- Job: the backbone of a small quadcopter. Everything hangs under it and the battery lies on top.
- Datum: centre of the four motors, nose toward -y.
- Motors at (±37.2, ±28.7), each with four M2 threads on a 9 mm circle. A shaft end with a 2.9 mm clip stands 1 mm above each foot.
- M2 screws: guard at (±26.5, 0), (±14.5, -50.6), (0, 34.6); camera bracket at (±13.7, -34.5); flight board at (0, ±18), (±18, 0). A 2.2 mm hole in the bracket's tail, which holds no screw, lies at (0, -25.7).
- Screw heads are 1.3 mm high. The battery rests 1.3 mm above the plate, over two of the board's screws.
- A camera head 22 mm wide tilts up through it ahead of y = -36.5; its back, 17.4 mm wide, reaches y = -35.3, and its hood's two fins, 8 mm across both, reach y = -32.1.
- A battery plug, 10.2 x 5.2 mm, stands through it at (0, 41.2).
- A USB plug, 10.6 x 8.5 mm, passes near (0, -8). A 9 mm strap passes each side.
- Loads: 40 N down from the battery in a crash, 2.7 N up at each motor.
- Low mass. 5,000 a year; we cannot cut fibre laminates.

Everything here mates with a flat face, so the part is a flat sheet: 2.5 mm aluminium 7075-T6, milled with a 2 mm cutter and drilled in one set-up, then anodised black. A laser can leave fine cracks along the edges of this alloy.

The middle carries the crash load. If the 4.4 mm strip between the two middle openings took all 40 N over the 53 mm between the side screws, it would see 530 N mm / 4.6 mm³ = 115 MPa, far below yield at about 480.

That margin lets me cut windows between the load paths, which saves mass and opens the plate to the air. The front middle opening passes the USB plug if its corners are rounded; a square one would just touch.

Two rails, 24.6 mm apart, run forward on either side of the camera. A fork with a 10.8 mm gap takes the battery plug. A 4 mm hole over each motor clears its clip.

The flight board's screws are sunk 0.8 mm. Their heads then stand 0.5 mm proud and stay clear of the battery.

CAD program (CadQuery, mm):

```python
"""Main plate."""

from math import acos, atan2, cos, degrees, hypot, radians, sin, sqrt, tan
import cadquery as cq

MOTOR_X, MOTOR_Y = 37.2, 28.7
MOTORS = [(MOTOR_X, MOTOR_Y), (-MOTOR_X, MOTOR_Y), (-MOTOR_X, -MOTOR_Y), (MOTOR_X, -MOTOR_Y)]
M2_CLEAR = 2.2
PLATE_T = 2.5
CUT_R = 1.1  # least inside corner; a 2 mm cutter passes it
MOTOR_PCD, CLIP_HOLE_D = 9, 4  # motor foot: 4 x M2 on a 9 mm circle
LOBE_REACH, LOBE_HALF, LOBE_ROOT = 7.2, 1.8, 3.5
STACK_PITCH = 25.5
STACK_R = STACK_PITCH / sqrt(2)
STACK = [(0, STACK_R), (-STACK_R, 0), (0, -STACK_R), (STACK_R, 0)]
SINK_D, SINK_DEPTH = 3.8, 0.8
SIDE_POST, FRONT_POST, REAR_POST = (26.5, 0), (14.5, -50.6), (0, 34.6)
BRACKET_SCREW, BRACKET_TAIL = (13.7, -34.5), (0, -25.7)
RAIL_IN, RAIL_OUT, RAIL_END = 12.3, 16, -53
FORK_IN, FORK_OUT, FORK_ROOT, FORK_END = 5.4, 8.6, 38.1, 46.6
EYE = [(3.5, 2.2), (7.5, 6.2), (7.5, 10.5), (3.5, 14.5)]  # half of each middle opening
PLATE_WINDOWS = [
    [(8.8, 33.3, 1.5), (30.3, 27.6, CUT_R), (30.3, 25.3, 2), (14.8, 8.2, 1.5), (8.8, 14.4, 2)],
    [(RAIL_OUT, -9.2, CUT_R), (30.3, -24.6, 2), (30.3, -30.8, 2), (RAIL_OUT, -44.8, CUT_R)],
    [(12.5, -9.8, CUT_R), (12.5, -32.2, CUT_R), (2.6, -23.3, 1.5), (2.6, -19.7, 1.5)],
    [(23.6, -0.6, CUT_R), (23.6, -10.6, CUT_R), (18.2, -5.7, CUT_R)],
    [(14.8, 5, CUT_R), (14.8, -5, CUT_R), (12.2, -5, CUT_R), (7.6, 0, CUT_R), (12.2, 5, CUT_R)],  # strap slot
]
SLOT_AT, SLOT_L, SLOT_W = (4.3, 26.5), 15, 3.1


def polar(r, angle, centre=(0, 0)):
    return centre[0] + r * cos(radians(angle)), centre[1] + r * sin(radians(angle))


def turned(point, angle):
    return polar(hypot(*point), degrees(atan2(point[1], point[0])) + angle)


def flipped(points):
    return [(-p[0], *p[1:]) for p in points]


def both_sides(half):
    """The whole outline from its half on the +x side."""
    return half + flipped([p for p in half[::-1] if p[0]])


def shape(points):
    """A closed outline through corners (a, b) or (a, b, radius)."""
    corners, arcs = [cq.Vector(*p[:2]) for p in points], []
    for k, p in enumerate(points):
        here = corners[k]
        back, on = (corners[k - 1] - here).normalized(), (corners[(k + 1) % len(points)] - here).normalized()
        r, half = p[2] if len(p) > 2 else 0, acos(back.dot(on)) / 2
        arcs.append([here + back * (r / tan(half)), here + (back + on).normalized() * (r / sin(half) - r), here + on * (r / tan(half))] if r else [here])
    end = arcs[0][0]
    outline = cq.Workplane("XY").moveTo(end.x, end.y)
    for arc in arcs:
        if (arc[0] - end).Length > 1e-6:
            outline = outline.lineTo(arc[0].x, arc[0].y)
        if len(arc) == 3:
            outline = outline.threePointArc((arc[1].x, arc[1].y), (arc[2].x, arc[2].y))
        end = arc[-1]
    return outline.close()


def lobes(centre, angles):
    """The corners of a motor seat's lobes, clockwise, with a hollow between each two."""
    corners = []
    for angle in angles:
        for *p, r in [(LOBE_REACH, LOBE_HALF, 1.5), (LOBE_REACH, -LOBE_HALF, 1.5), (LOBE_ROOT, -LOBE_ROOT, CUT_R)]:
            x, y = turned(p, angle)
            corners.append((centre[0] + x, centre[1] + y, r))
    return corners[:-1]


def plate_outline():
    fork = [(FORK_IN, FORK_ROOT, CUT_R), (FORK_IN, FORK_END, 0.8), (FORK_OUT, FORK_END, 0.8), (FORK_OUT, 36.6, 2), (32.6, 30.4, 2)]
    waist = [(34, 21.5, 2), (21.4, 8.3, 2), (28.9, 1, 2), (28.9, -1.2, 2), (26.3, -3.6, 2), (26.3, -14, 3), (33.6, -21.5, 2)]
    nose = [(33, -32.3, CUT_R), (16.7, -48.3, 2), (16.7, RAIL_END, 1.5), (RAIL_IN, RAIL_END, 1.5), (RAIL_IN, -37.5, 2), (2, -28.3, 2)]
    return shape(both_sides(fork + lobes(MOTORS[0], (90, 0, -90))[:-1] + waist + lobes(MOTORS[3], (90, 0, -90))[1:] + nose))


def plate_windows():
    eyes = [both_sides([(x, way * y, 1.5) for x, y in EYE]) for way in (1, -1)]
    slot = [(SLOT_AT[0] + a * SLOT_W / 2, SLOT_AT[1] + b * SLOT_L / 2, SLOT_W / 2) for a, b in ((1, 1), (1, -1), (-1, -1), (-1, 1))]
    return [shape(w) for w in eyes + [side for w in PLATE_WINDOWS + [slot] for side in (w, flipped(w))]]


MOTOR_SCREWS = [polar(MOTOR_PCD / 2, 90 * k, motor) for motor in MOTORS for k in range(4)]
SIDE_POSTS, FRONT_POSTS, BRACKET_SCREWS = ([p, *flipped([p])] for p in (SIDE_POST, FRONT_POST, BRACKET_SCREW))
FRAME_SCREWS = [*SIDE_POSTS, *FRONT_POSTS, REAR_POST, *BRACKET_SCREWS]

plate = plate_outline().extrude(PLATE_T)
for window in plate_windows():
    plate = plate.cut(window.extrude(PLATE_T))

plate = (
    plate.faces(">Z").workplane(origin=(0, 0, PLATE_T))
    .pushPoints(MOTORS).hole(CLIP_HOLE_D)
    .pushPoints([*MOTOR_SCREWS, *FRAME_SCREWS, BRACKET_TAIL]).hole(M2_CLEAR)
    .pushPoints(STACK).cboreHole(M2_CLEAR, SINK_D, SINK_DEPTH)
)

result = plate
```
